Under a wheelchair's seat, a lead screw drives the tilt. This part closes the front end of that drive and holds the screw and its two guide rods between the seat's side plates.

Datum: the screw's axis.

- Screw: 12 mm journal in a flanged bush of 14 mm outside diameter, 9 mm long. A thrust bearing of 26 mm diameter presses on the rear face with up to 12 kN, forwards.
- Guide rods: 43 mm either side, level with the axis, each pulled up by an M10 screw from the front. They lead most of the thrust to a stiffer plate at the other end.
- Side plates: inner faces 204 mm apart. M6 screws come through them 8 and 26 mm above the axis.
- Seat plate: 36 mm above.
- Lift arm: 24 mm below.
- Beyond 80 mm from the middle, moving links come up to 6 mm below the axis.

1,000 a year.

The thrust tries to bow the part forward between the rods. With 12 kN in the middle, the moment is 6,000 N × 43 mm = 258 N m.

At 12 mm thick and 52 mm high, less the 14 mm bush hole, the section gives 38 × 12² / 6 = 912 mm³. That makes 283 MPa. 6061-T6 yields at about 276, so the plate is 7075-T6, which yields near 500.

Its outline follows the neighbours. The middle, 152 mm wide, reaches 18 mm below the axis for strength and stays clear of the arm. The ears that meet the side plates stop at the axis, so the links pass beneath them. The top is 34 mm up, just under the seat plate.

Water-jet cutting gives this outline and the 11 mm rod holes in one go. A laser would melt the edges, and 7075 tends to crack as it sets again. Then the bush seat is reamed to 14 mm. Each end is tapped with two M6 threads, 14 mm deep, in the middle of the thickness.

The model, in OpenSCAD:

```openscad
// Front guide plate. Its rear face lies on z = 0 and z looks forward; y is up, with the screw's axis at x = 0, y = 62.

$fn = 96;
eps = 0.01;

LINK_SEAT = 14;
END_THREAD = [6, 14];
END_PITCH = 1;
GUIDE_CLEAR = 11;
SPINE_X = 102;
SEAT_TOP = 98;
SCREW_Z = 62;
GUIDE_X = 43;
GUIDE_T = 12;
GUIDE_SCREW_ZS = [70, 88];

LOW_X = 76;
LOW_Y = 44;
CORNER_R = 3;

top = SEAT_TOP - 2;

function arc(centre, r, from, to, steps = $fn / 4) =
    [for (k = [0:steps]) let (a = from + (to - from) * k / steps)
        centre + r * [cos(a), sin(a)]];

// A symmetric outline from its half at +x.
function both(half) =
    concat(half, [for (k = [len(half) - 1:-1:0]) [-half[k][0], half[k][1]]]);

module holes(d, spots) {
    for (spot = spots)
        translate([spot[0], spot[1], -eps])
            cylinder(d = d, h = GUIDE_T + 2 * eps);
}

// Blind threads, drilled three pitches deeper.
module tapped(m, depth, pitch) {
    translate([0, 0, -eps]) {
        cylinder(d = m, h = depth + eps);
        cylinder(d = m - pitch, h = depth + 3 * pitch + eps);
    }
}

GUIDES = [[-GUIDE_X, SCREW_Z], [GUIDE_X, SCREW_Z]];

module outline() {
    polygon(both(concat(
        arc([LOW_X - CORNER_R, LOW_Y + CORNER_R], CORNER_R, -90, 0),
        arc([LOW_X + CORNER_R, SCREW_Z - CORNER_R], CORNER_R, 180, 90),
        [[SPINE_X, SCREW_Z], [SPINE_X, top]]
    )));
}

module front_guide_plate() {
    difference() {
        linear_extrude(GUIDE_T) outline();
        holes(GUIDE_CLEAR, GUIDES);
        holes(LINK_SEAT, [[0, SCREW_Z]]);
        for (s = [-1, 1], z = GUIDE_SCREW_ZS)
            translate([s * SPINE_X, z, GUIDE_T / 2])
                rotate([0, -s * 90, 0])
                    tapped(END_THREAD[0], END_THREAD[1], END_PITCH);
    }
}

front_guide_plate();
```
